A small hand that counts the turns of a dial indicator sits on this arbor, which turns about once a stroke. Heights are from the inner face of its rear jewel; the front jewel's inner face is at 4.4 mm, and both are 1.2 mm thick with 1.0 mm bores. It carries a gear wheel from 1.9 to 2.9 mm and a hairspring's collet from 3.1 to 4.1 mm, both with 2.0 mm bores. The hairspring's torque reaches 0.4 N mm. Below the gear, another wheel's rim passes 3.0 mm from the axis. The hand's hub, of 0.95 mm bore, grips from 6.65 to 7.50 mm, ends at 8.35 mm, and is pressed on with about 60 N. 1,500 are needed a year.

Gear and collet both go on from the front, so one seat 2.02 mm across, 0.02 mm tight, serves them. A collar 3.02 mm across runs from 0.4 to 1.9 mm. Its front shoulder, 0.5 mm wide, stops the gear at its height, and its radius of 1.51 mm stays well inside the 3.0 mm that the passing wheel allows.

The body ends 0.05 mm from each jewel, which gives a little end shake. The pivots are 0.965 mm. The front one runs parallel through the jewel and the hub's grip, where it is 0.015 mm tight, then tapers 1:20 to lead the hub on.

Pressing on the hand puts 60 / 0.73 = 82 MPa on this pivot, which is no trouble for hardened 420 stainless. That steel is chosen for wear in the jewels. It is turned, hardened and ground, 9.5 mm long in all.

CAD program (CadQuery, mm):

```python
"""Counter arbor, along z with its front up. The rear jewel's inner face, from which the brief gives heights, is at z = 12.1."""

import cadquery as cq

PRESS = 0.02
CASE_TOP = 16.5
HAND_T = 0.2
COUNTER_HUB = (2.4, 0.5, 1.8, 0.15, 1)
COUNTER_HAND_Z = 19.75
HUB_BORE = 0.95
PIVOT_TAPER = 1 / 20
WHEEL_Z = 12.5
COUNTER_WHEEL_Z = 14
ARBOR_D = 2
JEWEL_H = 1.2
END_SHAKE = 0.05
PIVOT_D = HUB_BORE + 0.015  # runs in its jewel, and is tight in a hand's hub, ISO 286 H7/s6
BRIDGE_Z = 12.1


def turned(*points):
    """A body of revolution about z, from (radius, z) corners."""
    return cq.Workplane("XZ").polyline(points).close().revolve(360, (0, 0, 0), (0, 1, 0))


def shaft(*steps, lead=0.1, taper=0):
    """Corners of a stepped shaft from (diameter, z from, z to), with both ends chamfered. The last step may taper."""
    points = [(d / 2, z) for d, z0, z1 in steps for z in (z0, z1)]
    (r0, z0), (r1, z1) = points[0], points[-1]
    r1 -= taper * (z1 - lead - points[-2][1]) / 2
    return list(dict.fromkeys([(0, z0), (r0 - lead, z0), (r0, z0 + lead), *points[1:-1], (r1, z1 - lead), (r1 - lead, z1), (0, z1)]))


SEAT_D, FRONT = ARBOR_D + PRESS, CASE_TOP - END_SHAKE
REAR = BRIDGE_Z + END_SHAKE
REAR_PIVOT = (PIVOT_D, REAR - JEWEL_H, REAR)


def hand_pivot(z, hub):
    """Parallel through the jewel and the hub's pipe, and tapered from there to the hub's top."""
    return (PIVOT_D, FRONT, z - hub[3]), (PIVOT_D, z - hub[3], z + HAND_T + hub[1])


COUNTER_ARBOR = [REAR_PIVOT, (SEAT_D, REAR, WHEEL_Z), (SEAT_D + 1, WHEEL_Z, COUNTER_WHEEL_Z), (SEAT_D, COUNTER_WHEEL_Z, FRONT),
                 *hand_pivot(COUNTER_HAND_Z, COUNTER_HUB)]

result = turned(*shaft(*COUNTER_ARBOR, taper=PIVOT_TAPER))
```
